- Holds a 1.2 kg safety scanner, hung upside down, on the front of a mobile robot, and ties down the guard below it.
- Datum: the chassis tube's front face, on the centre line at floor level; x forward, z up.
- Tube: z 140 to 170, with M6 threads at y ±70, z 158.
- Scanner: flat back with M5 threads at y ±36, z 128 and 196. The body is 108 wide. Its axis lies 68 ahead of its back, and should stand 70 to 73 ahead of the tube.
- Guard: glued to the robot's nose cover, so its height is fixed. Walls 116 apart from x 35 on. Its floor's upper face is at z 38, flat to x 77 and rising beyond. Two M4 screws come up through it at x 63, y ±25. The scanner's hood begins at z 62.
- The scanner's height needs about 2 mm of adjustment either way.
- Load: a 200 N knock from below at the guard's screws.
- Indoors; 40 a year.

Between tube and scanner there is room for little more than a sheet, so I laser cut one from 3 mm S235, fold it once and zinc plate it. That puts the scanner's axis 71 ahead of the tube.

The upper part is 170 wide, so that its M6 bolts stand outside the 108 mm scanner body and can be reached from the front. Their holes are upright slots, 4 mm longer than wide, which fit the foot to the height of the guard's floor. These can't give the scanner its height adjustment as well: the foot lies on the guard's fixed floor, so the bracket can't go down at all, and raised by 2 mm it leaves a 2 mm gap under the foot. So the four holes for the scanner's screws are upright slots too, 5.5 wide and 9.5 long, which let it move 2 mm either way; the scanner's height is set on the bracket before that is bolted to the tube. The scanner's screws go in from behind, above and below the tube, and their heads miss it.

Below z 115 the sheet narrows to 80 to pass between the guard's walls. It folds forward into a foot that lies on the guard's floor and ends at x 75, before the floor rises. Clinch nuts in the foot take the guard's screws.

A 200 N knock acts 60 mm ahead of the upright: 12 N m on 120 mm³, or 100 MPa.

CAD program (OpenSCAD, mm):

```openscad
// Scanner bracket. X counts from the scanner's axis, 71 mm ahead of the tube's front face; Z counts from the floor.

$fn = 96;
eps = 0.01;

SCAN_BACK = 68;
SCAN_TOP = 214;
GUARD_FLOOR = 38;
CHIN_X = 6;
SCAN_SCREWS = [for (s = [1, -1], z = [128, 196]) [s * 36, z]];
SCAN_BOLT_Y = 70;
SCAN_BRACKET = [170, 80, 3];
CHIN_SCREWS = [[-8, 25], [-8, -25]];
TUBE = 30;
FRAME_Z = 155;
FRAME_LOW = FRAME_Z - TUBE / 2;
END_BOLT_Z = 158;
PASS_M5 = 5.5;
PASS_M6 = 6.6;
SIDES = [1, -1];
CLINCH_M4 = 5.4;

w = SCAN_BRACKET[0];
foot = SCAN_BRACKET[1];
t = SCAN_BRACKET[2];
back = -SCAN_BACK - t;
shoulder = FRAME_LOW - 25;

module rect(x0, x1, y0, y1, r) {
    translate([x0 + r, y0 + r])
        offset(r = r)
            square([x1 - x0 - 2 * r, y1 - y0 - 2 * r]);
}

// An upright slot; length is overall.
module slot(length, width) {
    hull()
        for (s = SIDES)
            translate([0, s * (length - width) / 2])
                circle(d = width);
}

// A rectangle from the origin with only its corner there rounded.
module heel(size, r) {
    intersection() {
        square(size);
        translate([r, r])
            offset(r = r)
                square(size);
    }
}

// The section of a bent sheet of thickness t; r is the inner radius of its bend.
module folded(t, r, size) {
    difference() {
        heel(size, r + t);
        translate([t, t])
            heel(size, r);
    }
}

module chin() {
    difference() {
        translate([back, 0, GUARD_FLOOR])
            rotate([90, 0, 0])
                linear_extrude(foot, center = true)
                    folded(t, t, [CHIN_X - 2 - back, shoulder - GUARD_FLOOR + eps]);
        for (p = CHIN_SCREWS)
            translate([p[0], p[1], GUARD_FLOOR - eps])
                cylinder(d = CLINCH_M4, h = t + 2 * eps);
    }
}

module plate() {
    translate([back, 0, 0])
        rotate([90, 0, 90])
            linear_extrude(t)
                difference() {
                    rect(-w / 2, w / 2, shoulder, SCAN_TOP, 6);
                    // slots that give the scanner 2 mm of height either way
                    for (p = SCAN_SCREWS)
                        translate(p)
                            slot(PASS_M5 + 4, PASS_M5);
                    for (s = SIDES)
                        translate([s * SCAN_BOLT_Y, END_BOLT_Z])
                            slot(PASS_M6 + 4, PASS_M6);
                }
}

union() {
    chin();
    plate();
}
```
